We need the pin on which a front caster wheel of a robotic lawn mower turns. Measure from the middle of the wheel, along its axis.

The wheel is 42 mm wide. Its bore is 6.2 mm in the middle and opens to 6.7 mm at both ends. It runs in a plastic fork whose arms lie between 21.4 and 25.1 mm on each side, each with a 6.15 mm hole. The wheel turns on the pin; the pin may turn in the fork.

Allow for 200 N across the wheel when the nose drops off a kerb. The caster lives in wet grass and soil. The pin goes in from one side by hand, must not work out, and must come out again for cleaning. Volume is 60,000 a year.

A plain 6 mm pin suits the holes, with 0.15 mm of play in the fork. The wheel bears near its middle, so 200 N over 46.5 mm between the arms' centres gives 200 × 46.5 / 4 = 2,330 N mm. Over a section modulus of 21.2 mm³ that is 110 MPa, about half the yield of annealed 304 stainless, which also stands wet soil.

One end has a 10 mm head, 2 mm thick, formed in one blow from wire. The other has a 5 mm groove, 0.8 mm wide, for a standard E-clip that comes off with a screwdriver. The groove is rolled, so nothing is cut. Head and groove lie just outside the fork and leave about half a millimetre of end play. A chamfered tip finds the holes.

CAD program (OpenSCAD, mm):

```openscad
// Caster axle.

$fn = 96;

FORK_OUT = 25;
CASTER_AXLE_D = 6;

AXLE_HEAD = FORK_OUT + 0.25;
AXLE_GROOVE = FORK_OUT + 0.5;
AXLE_TIP = FORK_OUT + 3.5;

r = CASTER_AXLE_D / 2;

// An outline in radius and height, to revolve about z.
module half_section() {
    polygon([
        [0, -AXLE_TIP],
        [r - 0.5, -AXLE_TIP],
        [r, 0.5 - AXLE_TIP],
        [r, -AXLE_GROOVE - 0.8],
        [2.5, -AXLE_GROOVE - 0.8],
        [2.5, -AXLE_GROOVE],
        [r, -AXLE_GROOVE],
        [r, AXLE_HEAD],
        [5, AXLE_HEAD],
        [5, AXLE_HEAD + 1.5],
        [4.5, AXLE_HEAD + 2],
        [0, AXLE_HEAD + 2]
    ]);
}

module axle() {
    rotate_extrude() half_section();
}

axle();
```
